The piston of a 1,250 µL air-displacement pipette has to displace that volume within a 20 mm stroke, and its diameter decides the accuracy. Its tail is pressed 4 mm deep into a plastic nut's socket of 8.92 mm, round a threaded boss 6.2 mm across and 7 mm high; heights count from the tail at the lowest point of its 25 mm travel, where a fixed PTFE lip of 8.92 mm bore stands at 35.3 mm and must always touch the full diameter, the 4 mm lead screw reaches up to 31 mm, and the cylinder's roof, at 62.5 mm, is to be the last stop. The cylinder's bore is 9.4 mm at its narrowest. It works dry, in air that may carry moisture, against at most 6 N; 10,000 a year.

At 9 mm diameter the piston sweeps 63.6 µL/mm, so 20 mm gives 1,272 µL. An error of 0.01 mm in diameter changes the volume by 0.22%, which is why the outside is ground after turning. The same finish spares the PTFE lip. Stainless 303 turns easily and resists moisture.

The length is 37.5 mm. At the lowest point the full diameter then ends 36.5 mm above the tail, 1.2 mm beyond the lip, and at the top the crown meets the roof after 25 mm of travel. A 1 mm long taper on the crown leads it through the seal.

The bore is 6.5 mm and 33 mm deep. It clears the nut's boss and stays 2 mm above the screw's end. The wall is 1.25 mm thick, and the crown is closed, because it displaces the air.

The part in OpenSCAD (millimetres):

```openscad
// Piston.

$fn = 96;

piston_d = 9;
piston_l = 37.5;
piston_bore = 6.5;
piston_hollow = 33;

// A round piece from its (radius, height) corners.
module turned(profile) {
    rotate_extrude() polygon(profile);
}

r = piston_d / 2;
b = piston_bore / 2;

turned([
    [b, 0],
    [r, 0],
    [r, piston_l - 1],
    [r - 0.4, piston_l],
    [0, piston_l],
    [0, piston_hollow + b * tan(20)],
    [b, piston_hollow]
]);
```
